The frame is the middle of a small servo motor's housing. It holds the stator and passes its torque and heat on. Datum: front end face on the motor axis, z to the rear, y up.
- Front flange and rear bracket seat 90 mm apart, on spigots 68.97 and 69.97 mm in diameter, each 3 mm long.
- Stator: steel ring, 70.09 mm outside, 59 mm long, front end at z 11.5. It reaches 80 K above room temperature and reacts 7.1 N m.
- Four M4 bolts run the full length, at x −18.5, y 34.4 and quarter turns from there.
- Four M6 cap screws, heads 10 mm, pass outside on a 90 mm circle at 45°.
- Power lead: enters the top at z 83 in an 8 mm rubber bush; its outlet has two M2.5 screws at x ±9.6.
- Earth: M3 ring lug at x −33.5, y 19, z 84, wired from the bore.
- Stay within 80 mm square. 30,000 a year.

Almost everything here runs the full length, so I extrude it in 6063-T6 and saw it off. The section is 77 mm across the flats. Its corners are fluted to a 76.8 mm barrel, which clears the M6 heads by 1.6 mm. The bolt passages are 5.2 mm voids in the section, so nobody drills 90 mm deep; about 1.5 mm of metal remains inside and outside them.

The bore is turned to 70 mm, 0.09 under the stator. At 80 K aluminium outgrows steel by 0.06 mm, so the shrink fit keeps about 0.03. The front 11.5 mm is bored only to 69, and that step stops the stator. Both ends are chamfered to lead the spigots in.

The earth lug sits in a corner without a bolt. Its pocket is milled 6 mm deep from the rear and opens into the bore, so the wire comes straight in. The thread below it is tapped 7.5 mm deep.

CAD program (build123d, mm):

```python
"""Frame."""

import math
from build123d import *

CUT = Mode.SUBTRACT
LEAD_IN = 0.5
PITCH = {2.5: 0.45, 3: 0.5, 4: 0.7}
BODY, FLAT, BARREL_D, FLUTE_R, EDGE_R = 77, 49, 76.8, 3.5, 2.5
FRAME_AT = 20
BRACKET_AT = 110
FRAME_L = BRACKET_AT - FRAME_AT
FRAME_BORE = 70
FRONT_BORE = 69
TIE_XY = (-18.5, 34.4)
TIE_VOID = 5.2
EARTH_XY, EARTH_SLOT, EARTH_AT, EARTH_THREAD = (-33.5, 19), (12, 6.6), 104, (7.5, 9)
STACK_AT = 31.5
COVER_SCREW_XY = (20.5, 34.5)
OUTLET_AT = 103
OUTLET_SCREW_X = 9.6
LEAD_HOLE = 8
TIE_PLACES, COVER_PLACES = ([Rot(Z=a) * Pos(*xy) for a in range(0, 360, 90)] for xy in (TIE_XY, COVER_SCREW_XY))
EARTH_PLACE = Pos(*EARTH_XY)


def turned(*corners):
    """A solid of revolution from (diameter, z) corners; a third number rounds that corner."""
    with BuildPart() as solid:
        with BuildSketch(Plane.XZ) as section:
            with BuildLine():
                Polyline(*[(c[0] / 2, c[1]) for c in corners], close=True)
            make_face()
            for d, z, radius in (c for c in corners if len(c) == 3):
                fillet(section.vertices().sort_by_distance((d / 2, z))[0], radius)
        revolve(axis=Axis.Z)
    return solid.part


def drill_point(d, angle=140):
    return d / 2 / math.tan(math.radians(angle / 2))


def tapped_hole(d, depth, end):
    core = d - PITCH[d]
    return turned((0, 0), (d, 0), (d, depth), (core, depth), (core, end), (0, end + drill_point(core)))


def body_outline(grow=0):
    """The square section, fluted at the corners for the mounting bolts."""
    with BuildSketch() as outline:
        for turn in (0, 90):
            Rectangle(BODY + 2 * grow, FLAT + 2 * grow, rotation=turn)
        Circle(BARREL_D / 2 + grow)
        fillet(outline.vertices().sort_by_distance((0, 0, 0))[:8], FLUTE_R - grow)
        fillet(outline.vertices().sort_by_distance((0, 0, 0))[-8:], EDGE_R + grow)
    return outline.sketch


c, stop, lug_seat = LEAD_IN, STACK_AT - FRAME_AT, EARTH_AT - FRAME_AT
with BuildPart() as frame:
    with BuildSketch():
        add(body_outline())
        with Locations(TIE_PLACES):
            Circle(TIE_VOID / 2, mode=CUT)
    extrude(amount=FRAME_L)
    add(turned((0, 0), (FRONT_BORE + 2 * c, 0), (FRONT_BORE, c), (FRONT_BORE, stop), (FRAME_BORE, stop),
               (FRAME_BORE, FRAME_L - c), (FRAME_BORE + 2 * c, FRAME_L), (0, FRAME_L)), mode=CUT)
    with BuildSketch(Plane.XY.offset(lug_seat)):  # pocket for the earth lug, open to the bore
        with Locations(EARTH_PLACE * Pos(EARTH_SLOT[0] / 2, 0)):
            SlotCenterToCenter(*EARTH_SLOT)
    extrude(amount=FRAME_L, mode=CUT)
    with Locations(EARTH_PLACE * Pos(Z=lug_seat) * Rot(X=180)):
        add(tapped_hole(3, *EARTH_THREAD), mode=CUT)
    with Locations(Pos(0, BODY / 2, OUTLET_AT - FRAME_AT) * Rot(X=-90)):
        Hole(LEAD_HOLE / 2, BODY / 4)
        with GridLocations(2 * OUTLET_SCREW_X, 0, 2, 1):
            Hole(2.5 / 2, BODY / 4)  # M2.5

result = frame.part
```
